- Keeps reducer, motor and rotor bearing on one axis in a robot joint. Datum: its seat for the reducer's flange, z 0, output positive.
- Reducer: flange Ø115; body Ø90 to z −27.5; twelve M4 clearance holes on Ø102, and three M3 threads on that circle, midway between holes.
- Joint housing: bore Ø94, face at z −3, M4 threads on Ø102.
- Stator: Ø85, z −35.5 to −58.5; coils Ø81 to −64. Rotor gap 0.6.
- Bearing: Ø37 × 7, rear face at −72.1; it must slide against a 1.4 spring washer.
- On the rear face, z −73.5: brake, M3 × 3 on Ø56 from 30°; board posts, M3 × 3 on Ø76 from 90°; motor leads, Ø6 at radius 37.5, 0°.
- Motor torque 3.2 N m; its heat leaves through the housing.
- The drive is run in outside the arm.
- 450 a year.

With 0.6 mm between rotor and stator, the three seats must share one axis. So their bores step down from the front, 90.04, 85.06 and 37.02 mm, and are cut in one chucking. Thick tube of 6061 suits that and leads the motor's heat away.

A 3 mm flange is clamped between reducer and housing by the twelve M4 screws, so joint torque crosses the flange but never enters the barrel. The barrel carries little more than the motor's 3.2 N m, and 2.5 mm of wall around the stator is ample. Three countersunk M3 screws in the flange hold the drive together while it is run in, and lie clear of the housing's face.

Outside, the barrel is 93.96 mm, to fit the housing, only as far back as z −30.5. The rear is 90 mm, so the can slides in easily. A small relief behind the flange clears the housing's edge and the countersinks.

The end wall is 8.5 mm thick, which holds bearing and spring washer and gives the rear M3 screws their thread.

The model, in CadQuery:

```python
"""Large motor can. Takes the reducer's body, the stator and the rear bearing on one axis; its end wall carries brake and board."""

import cadquery as cq


class Large:
    """The named sizes of one part of the product."""

    # axes 1 to 3
    flange_d, pcd, hold_pcd, screw = 115, 102, 102, 4
    body_d, body_z = 90, -27.5
    can_d, can_rear_d, wall_z, can_z = 94, 90, -65, -73.5
    stator_d, stack, stack_z = 85, 23, -35.5
    seat_d, brake_pcd, post_pcd, lead_d = 37, 56, 76, 6


FIT = 0.04
GLUE_GAP = 0.06
LEAD_IN = 0.5
CLEAR = {3: 3.4, 4: 4.5, 5: 5.5, 6: 6.6, 8: 9, 10: 11}  # clearance holes
RING_SCREWS = 12
SEAT = -3  # the housing's face, under the can's flange
POST_ANGLE = 90
BRAKE_ANGLE = 30
HOLD_ANGLE, HOLD_CONE = 15, 7  # the three screws that keep a drive together outside the arm
RELIEF_WIDTH, RELIEF_DEEP = 2, 0.5  # behind the can's flange, for the housing's edge and the countersink
MOTOR_PLUG = 0  # angle round a drive's board

m = Large

c, seat, rear = LEAD_IN, m.seat_d / 2 + 0.01, m.stack_z - m.stack
body, stator, pilot = (m.body_d + FIT) / 2, (m.stator_d + GLUE_GAP) / 2, (m.can_d - FIT) / 2
relief = [(pilot - RELIEF_DEEP, SEAT), (pilot - RELIEF_DEEP, SEAT - RELIEF_WIDTH), (pilot, SEAT - RELIEF_WIDTH)]
can = (
    cq.Workplane("XZ")
    .polyline([
        (body + c, 0), (m.flange_d / 2, 0), (m.flange_d / 2, SEAT), *relief, (pilot, m.body_z - 3), (m.can_rear_d / 2, m.body_z - 6),
        (m.can_rear_d / 2, m.can_z + c), (m.can_rear_d / 2 - c, m.can_z), (seat, m.can_z),
        (seat, m.wall_z - c), (seat + c, m.wall_z), (stator - 1.5, m.wall_z), (stator - 1.5, rear), (stator, rear),
        (stator, m.body_z - 3), (body, m.body_z - 1), (body, -c)])
    .close()
    .revolve(360, (0, 0, 0), (0, 1, 0))
)

# The screw ring
can = (
    can.copyWorkplane(cq.Workplane("XY"))
    .polarArray(m.pcd / 2, 0, 360, RING_SCREWS)
    .hole(CLEAR[m.screw])
)

# On the rear face of the can's flange, between the holes of the screw ring
flange_rear = cq.Plane(origin=(0, 0, SEAT), xDir=(1, 0, 0), normal=(0, 0, -1))
can = (
    can.copyWorkplane(cq.Workplane(flange_rear))
    .polarArray(m.hold_pcd / 2, -HOLD_ANGLE, 360, 3)
    .cskHole(3.2, HOLD_CONE, 90, depth=-SEAT)
)

# Brake, posts and motor leads in the end wall
wall = cq.Workplane("XY", origin=(0, 0, m.wall_z))
can = can.copyWorkplane(wall).polarArray(m.brake_pcd / 2, BRAKE_ANGLE, 360, 3).hole(3)
can = can.copyWorkplane(wall).polarArray(m.post_pcd / 2, POST_ANGLE, 360, 3).hole(3)
can = can.copyWorkplane(wall).polarArray((m.post_pcd - 1) / 2, MOTOR_PLUG, 360, 1).hole(m.lead_d)

result = can
```
